- The top cover over the front of a patrol robot, in the operator's blue; 100 a year.
- Datum: the seam to the rear cover, the middle plane, and 524 mm height.
- Base: a glued rim 272 mm either side, from the seam to 492 mm ahead, with 160 mm corner radii at the nose. It falls forward at 3.6 degrees.
- Mast: 158.75 mm square, centred 83 mm ahead of the seam. The cover slides off forward past it.
- Beneath: upright ribs, made to follow this cover, at 28 mm (beside the mast) and 173 mm ahead.
- Load: a hand of 300 N anywhere; an 80 kg person may sit on it.
- Height limit: 90 mm above the rim.
- Sun, rain and washing.

A flat panel of this size would drum and sag, so the lid is a shallow dome. Its crown stands about 70 to 75 mm over the rim near the mast and runs down to the nose. The curvature gives 3 mm of ASA most of its stiffness, and the ribs do the rest.

Thermoforming suits 100 a year. The sides lean in by 5 degrees and the upper edge has a 6 mm radius, so the sheet releases and isn't drawn thin at a sharp corner. The blue gloss is painted.

The notch for the mast is routed. It is open toward the seam, so the lid can slide forward, and leaves 1.5 mm at each side of the mast and 1.4 to 1.9 mm in front.

The weak point is a hard load on the open crown. I estimate that it dimples, elastically, from about 720 N, less than an 80 kg person on a hard seat. That must be tested.

CAD program (CadQuery, mm):

```python
"""Front lid. x = 0 is the seam and z = 0 the rim, drawn level; on the robot the lid is tilted nose down by BONNET_FALL.
SEAM_X and MAST_X are measured from the robot's own origin, 78 mm ahead of the seam."""

import math
import cadquery as cq

BOND = 0.15
SKIN, SKIN_R, DRAFT = 3, 6, 2.5  # formed wall, outer edge radius, draft of upright faces
SEAM_X, SEAM_GAP = -78, 2  # upright seam between the two halves
BONNET_FALL = 3.6
LID_Y = 272
LID_NOSE_X = 492
LID_NOSE_R = 160
FRONT_CROWN = [(-40, 69, 600), (0, 71, 600), (160, 75, 570), (290, 66, 640), (400, 48, 860), (520, 16, 1500)]  # x, height over the rim, radius across
MAST_X = 5
MAST_W = 158.75
MAST_R = 4


def tan(degrees):
    return math.tan(math.radians(degrees))


RUN_OUT = 30  # the tools run on past the seam


def lid_plan(z, inset):
    """The outline of a lid at height z, set in at its sides and ends."""
    back, front = -RUN_OUT + inset / 2, LID_NOSE_X - inset
    side, r = LID_Y - inset, LID_NOSE_R - inset
    return (
        cq.Workplane("XY", origin=(0, 0, z))
        .moveTo(back, -side)
        .lineTo(front - r, -side)
        .tangentArcPoint((r, r))
        .lineTo(front, side - r)
        .tangentArcPoint((-r, r))
        .lineTo(back, side)
        .close()
        .val()
    )


def lid_body(inset=0):
    """The crown lofted through its arcs, within the lid's plan; z = 0 is the rim."""
    rows, reach, low, high = FRONT_CROWN, LID_Y + 15, -40, 90
    sections = []
    for k, (x, top, radius) in enumerate(rows):
        a, b = rows[max(k - 1, 0)], rows[min(k + 1, len(rows) - 1)]
        drop = inset * math.hypot(1, (b[1] - a[1]) / (b[0] - a[0]))
        edge = top - drop - (radius - inset) + math.sqrt((radius - inset) ** 2 - reach ** 2)
        sections.append(
            cq.Workplane("YZ", origin=(x, 0, 0))
            .moveTo(-reach, edge)
            .threePointArc((0, top - drop), (reach, edge))
            .lineTo(reach, low)
            .lineTo(-reach, low)
            .close()
            .val()
        )
    plan = cq.Solid.makeLoft([lid_plan(z, inset + z * tan(2 * DRAFT)) for z in (low, high)], True)
    return (
        cq.Workplane(obj=cq.Solid.makeLoft(sections))
        .intersect(cq.Workplane(obj=plan))
        .faces(">Z")
        .edges()
        .filter(lambda e: abs(e.Center().y) > 1 or e.Center().x > 0)
        .fillet(SKIN_R - inset)
    )


def mast_notch():
    """What the front lid leaves free for the mast and the seam, in the lid's plan."""
    lean, half, reach = -tan(BONNET_FALL), MAST_W / 2 + 1.5, LID_Y + 15
    (_, top, _), front = FRONT_CROWN[1], MAST_X + MAST_W / 2 + 2 - SEAM_X
    mast = (
        cq.Workplane("XY")
        .moveTo(top * lean, 0)
        .rect(2 * front, 2 * half)
        .extrude(100, both=True)
        .edges("|Z")
        .fillet(MAST_R + 2)
    )
    seam = (
        cq.Workplane("XY")
        .moveTo(SEAM_GAP / 2, -reach)
        .threePointArc((SEAM_GAP / 2 + top * lean, 0), (SEAM_GAP / 2, reach))
        .lineTo(-2 * RUN_OUT, reach)
        .lineTo(-2 * RUN_OUT, -reach)
        .close()
        .extrude(100, both=True)
    )
    return mast.union(seam)


below_rim = cq.Workplane("XY", origin=(0, 0, BOND)).rect(2000, 2000).extrude(-100)

result = lid_body().cut(lid_body(SKIN)).cut(below_rim).cut(mast_notch())
```
